Grippers bolt to this part, the last turning piece of a small robot.

Depths are from the tool face.
- Tool side: ISO 9409-1-31.5-4-M5, that is a Ø40 boss 6 mm high, Ø20 bore 6 mm deep, four M5 threads on Ø31.5 and a Ø5 dowel hole between two of them.
- A shaft seal for Ø40 lies from 6 to 10 mm.
- A crossed roller bearing, 30 mm bore and 10 mm wide, lies from 12.5 to 22.5 mm. Its inner ring must be held without play.
- At 20.5 mm a driving hub meets the part: six M4 screws on Ø17 and two Ø3 dowels on Ø18.5, coming from the rear. The hub fills the last 2 mm of the bearing's bore and has a shoulder behind the ring. Its front face is cut back to suit each ring, so that the shoulder grips the ring as the hub seats.
- 3 kg payload, 16 N m peak torque, up to 600°/s.
- Grease behind the seal, dust and mist in front. 400 a year.

Threads that see many gripper changes, and a seal running on the same piece, call for steel. It is turned from C45 bar and drilled on the mill; bearing seat and seal land are ground. At 600°/s the Ø40 land moves at only 0.2 m/s, but dust under the lip would wear a groove in soft steel. So the land is induction-hardened to 55 HRC, about 1 mm deep, before it is ground and before the M5 holes and the Ø5 dowel hole are drilled: these leave only 1.75 mm of wall under it.

One Ø40 diameter, 12.5 mm long, serves as both tool boss and seal land. Its rear step holds the bearing's ring on one side, and the hub's shoulder holds it on the other. The seat is Ø30.01, slightly tight, and ends 2 mm short of the ring's end, so the hub seats on the flange directly under its screws.

The M5 threads are 9 mm deep. Their drill points stop only 0.6 mm before the bearing step, so drilling depth must be controlled. At about 5 kN each, the six M4 screws hold 6 × 5 × 0.15 × 8.5 = 38 N m by friction, against 16; the dowels also fix the angle.

CAD program (CadQuery, mm):

```python
"""Tool flange. z points out of the tool face, which lies at z = 80; a depth in the brief is 80 - z."""

import cadquery as cq

FLANGE_X = 80  # from the origin, on the wrist's bending axis, to the tool face
LEAD_IN = 0.5
SNUG = 0.01
PITCH = {4: 0.7, 5: 0.8}

CUP_DEPTH = 18.5
CUP_BOSS_PCD = 17
CUP_DOWEL_D = 3
CROSSED = (30, 55, 10)
T_SEAT_X = 37
T_CUP_END = T_SEAT_X + CUP_DEPTH
T_BEARING_Z = T_CUP_END + 2
T_BEARING_END = T_BEARING_Z + CROSSED[2]
HUB_T, FLANGE_DOWEL_L = 4, 12
FLANGE_BACK = T_CUP_END + HUB_T

HUB_R = (CROSSED[0] + SNUG) / 2
FLANGE_R = 20
RECESS_R = 10
RECESS_FLOOR = FLANGE_X - 6


def spun(points):
    """Revolves a half section of (radius, z) about z."""
    return cq.Workplane("XZ").polyline(points).close().revolve(360, (0, 0), (0, 1))


def cutter(d, core_d, depth, drill_depth):
    """A blind hole with its full diameter to depth, and the drilled core with its tip below."""
    r, core = d / 2, core_d / 2
    return spun([
        (0, 0.3), (r, 0.3), (r, -depth), (core, -depth),
        (core, -drill_depth), (0, -drill_depth - 0.6 * core),
    ]).val()


def tap(d, depth):
    return cutter(d, d - PITCH[d], depth, depth + 2 * PITCH[d])


def ream(d, depth):
    return cutter(d, d - 0.2, depth, depth + 1)


def ring(face, pcd, count, start, bit):
    """Places a cutter around a pitch circle on a face."""
    return (
        cq.Workplane(face)
        .polarArray(pcd / 2, start, 360, count)
        .eachpoint(lambda place: bit.moved(place), True)
    )


tool_face = cq.Plane((0, 0, FLANGE_X), (1, 0, 0), (0, 0, 1))
back_face = cq.Plane((0, 0, FLANGE_BACK), (1, 0, 0), (0, 0, -1))

# turned piece, with a chamfer on each corner that stands out
piece = spun([
    (0, FLANGE_BACK),
    (HUB_R - LEAD_IN, FLANGE_BACK),
    (HUB_R, FLANGE_BACK + LEAD_IN),
    (HUB_R, T_BEARING_END),
    (FLANGE_R - LEAD_IN, T_BEARING_END),
    (FLANGE_R, T_BEARING_END + LEAD_IN),
    (FLANGE_R, FLANGE_X - LEAD_IN),
    (FLANGE_R - LEAD_IN, FLANGE_X),
    (RECESS_R + LEAD_IN, FLANGE_X),
    (RECESS_R, FLANGE_X - LEAD_IN),
    (RECESS_R, RECESS_FLOOR),
    (0, RECESS_FLOOR),
])

result = (
    piece
    .cut(ring(tool_face, 31.5, 4, 45, tap(5, 9)))  # tool screws
    .cut(ring(tool_face, 31.5, 1, 270, ream(5, 7)))  # tool dowel
    .cut(ring(back_face, CUP_BOSS_PCD, 6, 30, tap(4, 6.5)))  # flexspline screws
    .cut(ring(back_face, 18.5, 2, 0, ream(CUP_DOWEL_D, FLANGE_DOWEL_L / 2)))  # flexspline dowels
)
```
